A plate that swings on each side of a floor carrier and keeps a driven wheel and a castor on uneven ground. Datum: the wheel's axis.

- Gearbox on the inner face: 40 mm spigot, four M5 on a 26 mm radius at 45°. The wheel runs 17 mm outside that face; a recess in its hub, 70 mm wide and 11 deep, takes the screws' heads.
- Pivot pin: 12 mm, 110 ahead, 21 up. A fork round it leaves 16.5 mm above the pin's axis.
- Castor arm on the outer face: M6 screws 21 and 41 beyond the pivot, a 5 mm dowel at 31, all at pivot height.
- A second arm comes from behind in the same plane. Its 6.5 mm tongue presses down with 200 N, 35.5 above the axis, through a block 12 mm long and 11.9 high, its corners rounded to 2.5, that slides 2 mm each way. Leave 2 mm free beside its tongue.
- Castor load: 250 N, up to 88 beyond the pivot. Wheel torque: 8 N m peak.
- 200 a year, for both sides.

Three joints must keep their distances: gearbox, pivot and sliding block. I mill the plate from 6061-T6 and cut its bores and the slot in one set-up.

It is 15 mm thick, which leaves 2 mm to the wheel. The worst section is the pivot's bore, where the plate is 23 mm high: 250 × 88 = 22 N m over 15 × (23³ - 12³)/(6 × 23) = 1135 mm³ gives 19 MPa, far below yield.

Round the gearbox the plate swells to a 34 mm radius, so 5 mm of metal remains outside the screw holes. Over the axle a pocket thins it to a 6.5 mm tongue, and the other arm's tongue laps it within the same 15 mm. The tongue's slot is 16 x 12 mm, with 9.5 mm of metal between it and the gearbox bore to take the downward load. The outline's inside corners have 16 mm blends. All holes go through, so one piece serves both sides.

The model, in OpenSCAD:

```openscad
/* Rocker. Origin on the floor under the wheel's axis, which is at y = 62.5; x runs to the rear, y up, and z = 0 is the middle of the plate's thickness. */

$fn = 96;
eps = 0.01;

CLEAR_5 = 5.5;
CLEAR_6 = 6.6;
TIGHTER = -0.03;
SLIP = 0.02;
LEAD_IN = 0.5;
CASTOR_H = 72;
WHEEL_D = 125;
AXLE = WHEEL_D / 2;
GEAR_SPIGOT = 40;
GEAR_BOLTS_R = 26;
ROCKER_T = 15;
ROCKER_ARM = 110;
ROCKER_HUB_R = 34;
ROCKER_NECK = 30;
BLEND_R = 16;
ARM_T = 23;
ARM_HEEL = 48;
ARM_SCREWS = [21, 41];
ARM_PIN = 31;
ARM_PIN_D = 5;
PIVOT_Z = CASTOR_H + ARM_T / 2;
ARM_TOP = CASTOR_H + ARM_T;
LINK_Z = 98;
LINK_LUG = [12, 107];
LINK_BLOCK = 12;
LINK_R = 2.5;
LINK_TRAVEL = 2;
LAP_T = 6.5;
LAP = [56, 28];
LAP_R = 7.5;
ROCKER_LAP = [12, 100.5];
LAP_FACE = ROCKER_T / 2 - LAP_T;
PIVOT_D = 12;
FORK_L = 28;

AXLE_AT = [0, AXLE];
LINK_AT = [0, LINK_Z];
face = ROCKER_T / 2;

module holes(d, points) {
    for (p = points)
        translate(p)
            cylinder(d = d, h = ROCKER_T + 2 * eps, center = true);
}

// A hole through the plate, chamfered at both faces.
module lead_in_hole(d, point) {
    r = d / 2;
    wide = r + LEAD_IN + eps;
    translate(point)
        rotate_extrude($fn = 192)
            polygon([
                [0, -face - eps], [wide, -face - eps], [r, -face + LEAD_IN],
                [r, face - LEAD_IN], [wide, face + eps], [0, face + eps]
            ]);
}

function ring_of(count, r, start = 45, centre = [0, 0]) =
    [for (k = [0 : count - 1])
        let (a = start + 360 * k / count)
        centre + r * [cos(a), sin(a)]];

// Where a line from the point touches a circle, which it passes anticlockwise (side 1) or clockwise (-1).
function tangent(point, centre, r, side) =
    let (
        arm = point - centre,
        a = atan2(arm.y, arm.x) + side * acos(r / norm(arm))
    )
    centre + r * [cos(a), sin(a)];

module rounded(size, radius) {
    offset(r = radius)
        square(size - 2 * [radius, radius], center = true);
}

// Places on the front (-1) or the rear plate (1), from its pivot toward its castor.
function beside_pivot(end, distances) =
    [for (v = distances) [end * (ROCKER_ARM + v), PIVOT_Z]];

// For the pin, and for the screws and the dowel of a castor's arm.
module pivot_holes(end) {
    lead_in_hole(PIVOT_D + TIGHTER, beside_pivot(end, [0])[0]);
    holes(CLEAR_6, beside_pivot(end, ARM_SCREWS));
    holes(ARM_PIN_D + SLIP, beside_pivot(end, [ARM_PIN]));
}

module lap(middle) {
    translate(middle)
        rounded(LAP, LAP_R);
}

module link_slot() {
    translate(LINK_AT)
        rounded([LINK_BLOCK + 2 * LINK_TRAVEL, LINK_BLOCK], LINK_R);
}

module rocker_outline() {
    end = -ROCKER_ARM - ARM_HEEL;
    knee = [FORK_L / 2 - ROCKER_ARM, CASTOR_H];
    neck = [-ROCKER_NECK, ARM_TOP];

    // The knee and the neck are the inner corners.
    offset(r = -BLEND_R)
        offset(delta = BLEND_R)
            polygon([
                [end, CASTOR_H],
                knee,
                tangent(knee, AXLE_AT, ROCKER_HUB_R, 1),
                tangent(LINK_LUG, AXLE_AT, ROCKER_HUB_R, -1),
                LINK_LUG,
                [-LINK_LUG.x, LINK_LUG.y],
                neck,
                [end, ARM_TOP]
            ]);
    translate(AXLE_AT)
        circle(ROCKER_HUB_R, $fn = 192);
}

difference() {
    linear_extrude(ROCKER_T, center = true)
        rocker_outline();

    lead_in_hole(GEAR_SPIGOT, AXLE_AT);
    holes(CLEAR_5, ring_of(4, GEAR_BOLTS_R, centre = AXLE_AT));
    pivot_holes(-1);

    translate([0, 0, -LAP_FACE])
        linear_extrude(ROCKER_T)
            lap(ROCKER_LAP);
    translate([0, 0, -face - eps])
        linear_extrude(face + eps)
            link_slot();
}
```
